- Undriven wheel of a small tray trolley, pushed about on classroom floors.
- Axle: a plastic pin 10 across, 24.3 above the floor. The wheel runs between a collar 12 across and a split head, 4.5 apart. The head is 11 high and 10 wide, and its halves spring together as the wheel is pushed on.
- The axle does not steer, so in every turn the wheel slides sideways. Its friction on the floor should stay near 0.2.
- It runs dry, without care.
- Load: 0.5 N in use, 19 N when a hand presses on the tray.
- 6,000 a year.

Sliding settles the material: acetal is slippery on floors and runs dry on a plastic pin. Rough floors will still give more friction than the 0.2 hoped for.

The bore is 10.4, which gives 0.4 of running clearance and lets the sprung head through. Once open, the head is 0.6 higher than the bore, which holds the wheel on. The wheel is 4 wide, leaving 0.5 of end play. Under a hand the bore sees only 19/(10 × 4) = 0.5 MPa.

The outside is 48.6 across. The rim is 1.6 thick and crowned by 0.7, so it touches the floor in a narrow line and has no sharp edge to catch when it slides. Six oval spokes, 3.8 thick, join it to a 13 mm hub. Everything is symmetrical about the middle plane, where the mould parts, so the wheel can go on either way round.

The model, in build123d:

```python
"""Trolley wheel, lying flat: its centre is the origin and its axle runs along z. Alike from both sides."""

from build123d import *

FIT = 0.2  # a side, between the bore and the pin
TROLLEY_D = 48.6
TROLLEY_W = 4
RIM_T, RIM_CROWN = 1.6, 0.7
SPOKES, SPOKE_ROOT_W, SPOKE_TIP_W, SPOKE_T, HUB_D, HUB_EDGE = 6, 4.4, 5.2, 3.8, 13, 0.7
HUB_PIN_D = 10

radius, half, bore = TROLLEY_D / 2, TROLLEY_W / 2, HUB_PIN_D / 2 + FIT
with BuildPart() as spoke:
    for x, width in ((bore - 1, SPOKE_ROOT_W), (radius, SPOKE_TIP_W)):
        with BuildSketch(Plane.YZ.offset(x)):
            Ellipse(width / 2, SPOKE_T / 2)
    loft(ruled=True)
with BuildPart() as hub:
    Cylinder(HUB_D / 2, TROLLEY_W)
    chamfer(hub.edges().filter_by(GeomType.CIRCLE), HUB_EDGE)
with BuildPart() as wheel:
    with PolarLocations(0, SPOKES, start_angle=90):
        add(spoke.part)
    Cylinder(radius - RIM_T, TROLLEY_W, mode=Mode.INTERSECT)
    with BuildSketch(Plane.XZ):
        with BuildLine():
            crown = ThreePointArc((radius - RIM_CROWN, -half), (radius, 0), (radius - RIM_CROWN, half))
            Polyline(crown @ 1, (radius - RIM_T, half), (radius - RIM_T, -half), crown @ 0)
        make_face()
    revolve(axis=Axis.Z)
    add(hub.part)
    Cylinder(bore, TROLLEY_W, mode=Mode.SUBTRACT)

result = wheel.part
```
